Please design the post that joins a robot's inner deck to the grip bar above its roof. Heights count from the deck's top face.

- Deck: 3 mm thick, with a hole for an M6 bolt on the post's axis and a 3 mm dowel, 8 mm long, 7 mm off the axis along the robot.
- Roof: its underside is at 35.5 mm and needs support there. It is 3 mm thick, with a 10.4 mm hole for the post.
- Grip bar: axis at 80 mm, with a 10.1 mm socket from below whose floor is at 83.5 mm. A 4 mm pin crosses it at 80 mm, square to the robot's length.

The bar lifts the robot, 120 N. On an upright cable it also carries 49 N sideways, along the robot. Outdoors, dry; 60 a year.

The roof's hole and the bar's socket allow 10 mm for the upper part, while the deck asks for a broad foot. One piece turned from 6061-T6 bar gives both.

The foot is 20 mm across, which leaves room for an M6 thread, 15 mm deep, and the dowel's hole beside it. It runs up to 35.5 mm, where its shoulder props the roof. From there the post is 10 mm thick up to 83.5 mm and stands on the socket's floor.

The sideways load bends it most at the shoulder: 49 N × 44.5 mm = 2.2 N m, or 22 MPa on 10 mm. Lifting adds little.

The cross hole is 4.05 mm, so the pin slides through the post and is held by the bar. The dowel's hole is 2.98 mm and holds its pin tight.

The part in FreeCAD (millimetres):

```python
"""Mast post. Bolted and dowelled to the deck; its shoulder props the roof, and its top stands in the bar, on a cross pin."""

import math
import FreeCAD as App
import Part
from FreeCAD import Vector

RUNNING_FIT = 0.05
LEAD_IN = 0.4
DOWEL_PRESS = 0.02  # off a hole that holds an ISO 2338 dowel
SMALL_DOWEL = (3, 8)  # ISO 2338, in the mast's foot
BODY_Z = 307
ROOF_H = 95
ROOF_SINK = 2.5
MAST_D = 10
MAST_FOOT_D, MAST_THREAD, MAST_DOWEL_Y = 20, 15, 7
BAR_Z = 444
BAR_D = 14
BAR_SOCKET, BAR_PIN = 3.5, (4, BAR_D)  # floor of the post's socket past the bar's axis, and the ISO 2338 pin through both
DECK_Z = 361
DECK_T = 3
PITCH = {3: 0.5, 4: 0.7, 5: 0.8, 6: 1, 8: 1.25, 12: 1.5, 20: 1.5}
LEFT = Vector(-1, 0, 0)
UP = Vector(0, 0, 1)


def turned(profile):
    """A piece revolved about z from its (radius, z) half section."""
    points = [Vector(u, 0, v) for u, v in profile]
    face = Part.Face(Part.makePolygon([*points, points[0]]))
    return face.revolve(Vector(0, 0, 0), UP, 360)


def blind(d, mouth, floor):
    """Half section of a blind thread, from the axis out to its last turn."""
    drill, end = (d - PITCH[d]) / 2, floor + math.copysign(1.5 * PITCH[d], floor - mouth)
    return [(0, end), (drill, end), (drill, floor), (d / 2, floor)]


DECK_TOP, ROOF_Z = DECK_Z + DECK_T, BODY_Z + ROOF_H - ROOF_SINK
MAST_SHOULDER, MAST_TOP = ROOF_Z - DECK_TOP, BAR_Z + BAR_SOCKET - DECK_TOP

r, foot, shoulder, top = MAST_D / 2, MAST_FOOT_D / 2, MAST_SHOULDER, MAST_TOP
post = turned([(3, 0), (foot, 0), (foot, shoulder), (r, shoulder), (r, top - LEAD_IN), (r - LEAD_IN, top), (0, top), *blind(6, 0, MAST_THREAD)])
pin_hole = Part.makeCylinder((BAR_PIN[0] + RUNNING_FIT) / 2, MAST_D + 2, Vector(r + 1, 0, top - BAR_SOCKET), LEFT)
dowel_hole = Part.makeCylinder((SMALL_DOWEL[0] - DOWEL_PRESS) / 2, SMALL_DOWEL[1] - DECK_T + 1, Vector(0, MAST_DOWEL_Y, 0), UP)

result = post.cut(pin_hole).cut(dowel_hole)
Part.show(result)
```
